A link ball sits on the flybar of a model helicopter, and something has to stop it creeping outward along the bar. The flybar is a plain 2 mm spring-steel rod, without a flat at this place. The ball's foot is 3.6 mm across and its outer face must stay 29.1 mm from the mast's axis. The head turns at 2,600 rpm, so ball and link press outward with up to about 3 N, and the stop feels its own weight as well. Its place has to be adjustable at the bench when the head is set up. There is one on each side of the mast, which makes 1,600 a year, and the two must balance.

An adjustable stop on a plain rod is a collar with a set screw. It is turned from 6061 bar and reamed to 2.02 mm, so it slides on the rod with little shake. Aluminium keeps the collar near half a gram; at 33 mm from the mast that adds about 0.0005 × 0.033 × 272² = 1.2 N to the ball's push. An M2 set screw holds that small total by friction, without a flat on the rod. Thread-locking compound, put on when the collar's place is settled, keeps the screw from shaking loose.

The end towards the ball is 3.4 mm across, to bear on the 3.6 mm foot without standing past it. From there the collar widens over 3 mm to 6.5 mm, which gives the set screw a useful length of thread. The screw sits 5.2 mm from the ball's end, in the full-diameter part, and the whole collar is 8 mm long. Both sides use the same piece, so they balance.

The part in CadQuery (millimetres):

```python
"""Flybar collar. Z is the flybar's axis and points outward; z = 0 is the end on the ball's foot, 29.1 mm from the mast's axis."""

import cadquery as cq

PITCH = {1.6: 0.35, 2: 0.4, 2.5: 0.45, 3: 0.5}  # ISO metric coarse threads
flybar_d = 2
flybar_collar = 8


def tapped(d, at, depth):
    """Cutter for a blind tapped hole that runs along -Y from at."""
    # Diameter and full depth of the hole under a thread
    core, full_depth = d - PITCH[d], depth + 2 * PITCH[d]
    section = [
        (0, 0),
        (d / 2, 0),
        (d / 2, -depth),
        (core / 2, -depth),
        (core / 2, -full_depth),
        (0, -full_depth - 0.3 * core),
    ]
    return cq.Workplane("XY", origin=at).polyline(section).close().revolve(360, (0, 0, 0), (0, 1, 0))


flybar_collar_section = [
    (flybar_d / 2 + 0.01, 0),
    (1.7, 0),
    (3.25, 3),
    (3.25, flybar_collar - 0.5),
    (2.75, flybar_collar),
    (flybar_d / 2 + 0.01, flybar_collar),
]
flybar_collar_screw = 5.2

result = (
    cq.Workplane("XZ")
    .polyline(flybar_collar_section)
    .close()
    .revolve(360, (0, 0, 0), (0, 1, 0))
    .cut(tapped(2, (0, 3.25, flybar_collar_screw), 3.8))
)
```
